- Covers the gear tray of a floor robot's swinging right wheel arm and supports the shafts' outer ends.
- Datum: the arm's pivot axis, in the plane of the tray's rim; mm, outboard positive.
- Tray outline: wrapped round circles of radius 14.3 at the pivot, 15.9 at the first pin, 19.2 at the second, 20.8 at the axle.
- Ø2 steel pins, ends 2 outboard: 15.9 aft, 1.4 up; 36.2 aft, 0.8 down. Their spacing scatters slightly.
- Axle journal Ø6, end 3 outboard: 57.5 aft, 9 down; about 80 rpm.
- Bosses for 2.2 screws: 1 ahead, 16.3 down; 30 aft, 19.3 up; 73 aft, 8 up.
- A spring's hook sits on a pin 25 above the pivot and must not slip off outboard.
- A fixed rib, 3 wide, stops the arm on the cover's top edge, 36.2 aft: 41 N at worst.
- A fixed wall 4.8 outboard limits side play.
- 300,000 a year.

The loads are small and the shape is flat, so PC-ABS, moulded with a flat parting, is enough. The plate is 1.8 mm thick. Its top edge is an arc of radius 19.1 mm where it meets the flat end of the stop rib, so with a rib of like plastic 41 N presses them together over only about 1.3 × 1.7 mm. That gives 18 MPa on average and 23 MPa at the middle, still under half of the plastic's yield of some 50 MPa.

The second pin gets a close 2.04 mm bore. The first gets a slot of the same width, with 0.2 mm each way along the line between the pins, so scatter in their spacing doesn't bind the cover. Both are blind, under small bosses, which keeps grease in.

The axle runs in a plain 6.15 mm bore, 3 mm long. At 80 rpm, with most of the wheel's load taken elsewhere, a second ball bearing isn't worth its price.

The outline runs on up over the spring's pin, so the plate itself keeps the hook on. A 4.4 mm knob on the pivot axis stands 4.3 mm out from the rim and rubs on the fixed wall, where the arm's turning moves it least.

The model, in CadQuery:

```python
"""Right arm cover.

The origin is on the pivot axis, 12 inboard of the tray's rim; y is up and z outboard.
It is drawn with x aft, and mirrored at the end, so that in the result x runs ahead.
"""

import math
import cadquery as cq

DRAFT = 1
CLEAR_S = 2.5
BOSS_S = 4.8
PIN = 2
ARM_X = 131
AXLE = (57.5, -9)
ARM_W = 12
ARM_CUP_R = 14.3
ARM_SCREWS = [(-1, -16.3), (30, 19.3), (73, 8)]
HORN = (0, 25)
MOTOR_PINION = (0.5, 12)
WHEEL_GEAR_1, WHEEL_GEAR_2, AXLE_GEAR = ((0.5, 52), (0.6, 14)), ((0.6, 54), (0.8, 13)), (0.8, 44)


def polar(r, angle, at=(0, 0)):
    return at[0] + r * math.cos(math.radians(angle)), at[1] + r * math.sin(math.radians(angle))


def bearing_of(a, b):
    return math.degrees(math.atan2(b[1] - a[1], b[0] - a[0]))


def centres(a, b):
    """Centre distance of two gears."""
    return a[0] * (a[1] + b[1]) / 2


def tip(gear):
    return gear[0] * (gear[1] / 2 + 1)


def between(a, ra, b, rb, side):
    """The point ra from a and rb from b, left (1) or right (-1) of the line from a to b."""
    d = math.dist(a, b)
    return polar(ra, bearing_of(a, b) + side * math.degrees(math.acos((ra * ra + d * d - rb * rb) / (2 * ra * d))), a)


ORIGIN = (0, 0)
WHEEL_PIN_1 = polar(centres(MOTOR_PINION, WHEEL_GEAR_1[0]), 5)
WHEEL_PIN_2 = between(WHEEL_PIN_1, centres(WHEEL_GEAR_1[1], WHEEL_GEAR_2[0]), AXLE, centres(WHEEL_GEAR_2[1], AXLE_GEAR), 1)


def level(z):
    return cq.Workplane("XY", origin=(0, 0, z))


def wrap(plane, *circles):
    """The outline stretched round circles (x, y, r) that are listed anticlockwise."""
    normals = [bearing_of(a, b) - math.degrees(math.acos((a[2] - b[2]) / math.dist(a[:2], b[:2]))) for a, b in zip(circles, circles[1:] + circles[:1])]
    outline = plane
    for k, c in enumerate(circles):
        start, end = normals[k - 1], normals[k]
        first, middle, last = [polar(c[2], start + f * ((end - start) % 360), c) for f in (0, 0.5, 1)]
        outline = outline.lineTo(*first) if k else outline.moveTo(*first)
        outline = outline.threePointArc(middle, last)
    return outline.close()


def boss(points, d, z0, z1):
    return level(z0).pushPoints(points).circle(d / 2).extrude(z1 - z0, taper=DRAFT)


def bore(points, d, z0, z1):
    return level(z0).pushPoints(points).circle(d / 2).extrude(z1 - z0)


def round_gear(at, gear, inset=0):
    return (*at, tip(gear) + 2.4 - inset)


def arm_outline(plane, inset=0):
    return wrap(
        plane,
        (*ORIGIN, ARM_CUP_R - inset),
        round_gear(AXLE, AXLE_GEAR, inset),
        round_gear(WHEEL_PIN_2, WHEEL_GEAR_2[0], inset),
        round_gear(WHEEL_PIN_1, WHEEL_GEAR_1[0], inset),
    )


keeper = wrap(level(ARM_W), (0, 10, 5), (*HORN, 3.1)).extrude(1.8)  # keeps the spring's hook on its pin
slot = (  # takes up the scatter of the pins' distance
    level(ARM_W)
    .pushPoints([WHEEL_PIN_1])
    .slot2D(2 * 0.2 + PIN + 0.04, PIN + 0.04, bearing_of(WHEEL_PIN_1, WHEEL_PIN_2))
    .extrude(2.1)
)

cover = (
    arm_outline(level(ARM_W), 0.1)
    .extrude(1.8)
    .union(keeper)
    .union(bore(ARM_SCREWS, BOSS_S + 0.2, ARM_W, ARM_W + 1.8))
    .union(boss([WHEEL_PIN_1, WHEEL_PIN_2], 4.6, ARM_W + 1, ARM_W + 3))
    .union(boss([AXLE], 10, ARM_W + 1, ARM_W + 3))
    .union(boss([ORIGIN], 4.4, ARM_W + 1, 147.3 - ARM_X))  # rubs on the fixed wall
    .cut(bore([WHEEL_PIN_2], PIN + 0.04, ARM_W, ARM_W + 2.1))
    .cut(slot)
    .cut(bore([AXLE], 6.15, ARM_W, ARM_W + 3))
    .cut(bore(ARM_SCREWS, CLEAR_S, ARM_W, ARM_W + 2))
)

result = cover.mirror("YZ")
```
